- Makes a slip ring's housing turn with a rotating floor, without pushing it sideways.
- Datum: the rotation axis and the floor's top face.
- Housing: a cylinder of 50 mm radius. From it a sleeve 10 mm across stands out 12 mm, 32 mm above the floor, held by a screw whose head is also 10 mm across.
- The floor has an opening of 80 mm radius round the axis, and two M8 threads, 96 and 120 mm out on the sleeve's bearing.
- Drag of seals and brushes: allow 5 N m.
- Housing and floor may run about 1 mm out of true with each other, and the height may vary by 2 mm.
- Dry, inside a cabinet. Needed: 40 a year.

If the arm were bolted tight, every error between the two axes would load the slip ring's bearings. So the arm holds the housing only round the axis. The sleeve stands in an upright slot, 10.4 mm wide and 16 mm high. That gives 0.2 mm each way round the axis and 3 mm up and down. The upright stands 4 mm off the housing, and nearly 5 mm of sleeve is left beyond it, so the housing can also move in and out. Where the axes are 1 mm out across the slot, the housing just turns by 1 / 55, about 1°.

The drag puts 5 / 0.055 = 91 N on the slot's side. The upright is 40 mm wide and takes that edgewise: 91 × 32 / 810 mm³ is under 4 MPa. The same 91 × 32 N mm twists the foot where it spans the opening: over 40 × 3.04² / 3 = 123 mm³ that is 24 MPa, still little for steel sheet.

With a single sleeve, those 91 N also push the housing sideways, which the brief rules out. A second arm opposite would balance them, but would bind when the axes are 1 mm out. So the one arm stays, and the slip ring must be ordered with bearings that carry 91 N sideways at the sleeve.

It is an angle of 3 mm galvanised sheet, laser-cut and folded once. In a dry cabinet the zinc is finish enough. The foot is 78 mm long because it has to bridge from the housing over the floor's opening to the two threads.

The part in CadQuery (millimetres):

```python
"""Slip ring arm. The rotation axis is z, and the sleeve points along +x; the floor's top face lies at z = 378.05, not at 0."""

import cadquery as cq

THICK_SHEET = 3.04
PLATE_19 = 19.05
SEAT_DEPTH = 1  # milled off the floor's underside, where its bearing sits
FACED_19 = PLATE_19 - SEAT_DEPTH
THICK_R = 3.5  # inside radius of bends in THICK_SHEET
CLEAR = {3: 3.4, 4: 4.5, 5: 5.5, 6: 6.6, 8: 9, 10: 11, 12: 13.5, 16: 17.5}
BASE_TOP = 280
RING_H = 80
SLIP_RING_D = 100
SLIP_ARM_W, SLIP_ARM_L, SLIP_ARM_H, SLIP_ARM_SCREW_X, SLIP_ARM_SCREW_Z = 40, 78, 50, (96, 120), 32
SLIP_ARM_GAP = 4
SLIP_SLOT = (16, 10.4)
HEX_LOW = BASE_TOP + RING_H
TURNTABLE_TOP = HEX_LOW + FACED_19

SLIP_ARM_FOOT = [(screw_x, 0) for screw_x in SLIP_ARM_SCREW_X]

x = SLIP_RING_D / 2 + SLIP_ARM_GAP
arm = (
    cq.Workplane("XZ", origin=(x, 0, TURNTABLE_TOP))
    .polyline([
        (0, 0),
        (SLIP_ARM_L, 0),
        (SLIP_ARM_L, THICK_SHEET),
        (THICK_SHEET, THICK_SHEET),
        (THICK_SHEET, SLIP_ARM_H),
        (0, SLIP_ARM_H),
    ])
    .close()
    .extrude(SLIP_ARM_W / 2, both=True)
)
arm = arm.edges("|Y and <X and <Z").fillet(THICK_R + THICK_SHEET)
arm = arm.edges("|Y").edges(
    cq.selectors.NearestToPointSelector((x + THICK_SHEET, 0, TURNTABLE_TOP + THICK_SHEET))
).fillet(THICK_R)

screw_holes = (
    cq.Workplane("XY", origin=(0, 0, TURNTABLE_TOP))
    .pushPoints(SLIP_ARM_FOOT)
    .circle(CLEAR[8] / 2)
    .extrude(THICK_SHEET)
)
slot = (
    cq.Workplane("YZ", origin=(x, 0, TURNTABLE_TOP + SLIP_ARM_SCREW_Z))
    .slot2D(*SLIP_SLOT, angle=90)
    .extrude(THICK_SHEET)
)

result = arm.cut(screw_holes).cut(slot)
```
